Two folding blades hang on each rotor of our drone, held between a pair of flat plates, one above and one below. Design one plate that serves in both places.

From the shaft's axis: the blades pivot on M8 bolts at x ±48, each between low-friction washers 40 mm across that need support all round. Four M6 screws at x ±19, y ±14 hold the stack to the motor, with a 17 mm spacer between the plates. The shaft ends in a round head, 24.94 mm across and 4 mm high, which stands up from the seat of the lower plate and should centre it.

At 2,400 rpm each blade pulls outward with 7.3 kN, shared by the two plates. Rain and spray residue. There are four rotors per aircraft, so 8,000 plates a year.

Flat, highly loaded and needed in thousands: I laser-cut it from 5 mm 7075-T6, then tumble and anodise it.

The plate is 136 × 44 mm. That puts its ends 20 mm beyond the pivots, right at the washers' edge, and leaves 2 mm beside them.

Each plate takes half of a blade's pull, 3.65 kN. The narrowest section is across the middle, where a 25 mm hole leaves 19 × 5 = 95 mm², so the mean stress is 38 MPa. At the pivot, the M8 bolt presses on 8 × 5 mm with 91 MPa. Both are low for this alloy.

Only the centre hole is reamed, as it sets the rotor's balance on the shaft's head. The 5 mm plate stands 1 mm above that head, so the spacer seats on the plate and not on the shaft. The upper plate has the same hole, which keeps it to one part.

CAD program (CadQuery, mm):

```python
"""Clamp plate."""

import cadquery as cq

SIDES = (1, -1)
SHAFT_HEAD_D = 25
CLAMP_BOLTS = [(i * 19, j * 14) for i in SIDES for j in SIDES]
CLAMP_W = 44
CLAMP_T = 5
PIVOT_X = 48

PIVOTS = [(side * PIVOT_X, 0) for side in SIDES]

result = (
    cq.Workplane("XY")
    .box(2 * PIVOT_X + CLAMP_W - 4, CLAMP_W, CLAMP_T, centered=(True, True, False))
    .edges("|Z")
    .fillet(CLAMP_W / 2 - 4)
    .faces(">Z")
    .workplane(origin=(0, 0, CLAMP_T))
    .hole(SHAFT_HEAD_D)
    .pushPoints(CLAMP_BOLTS)
    .hole(6.6)
    .pushPoints(PIVOTS)
    .hole(8.2)
)
```
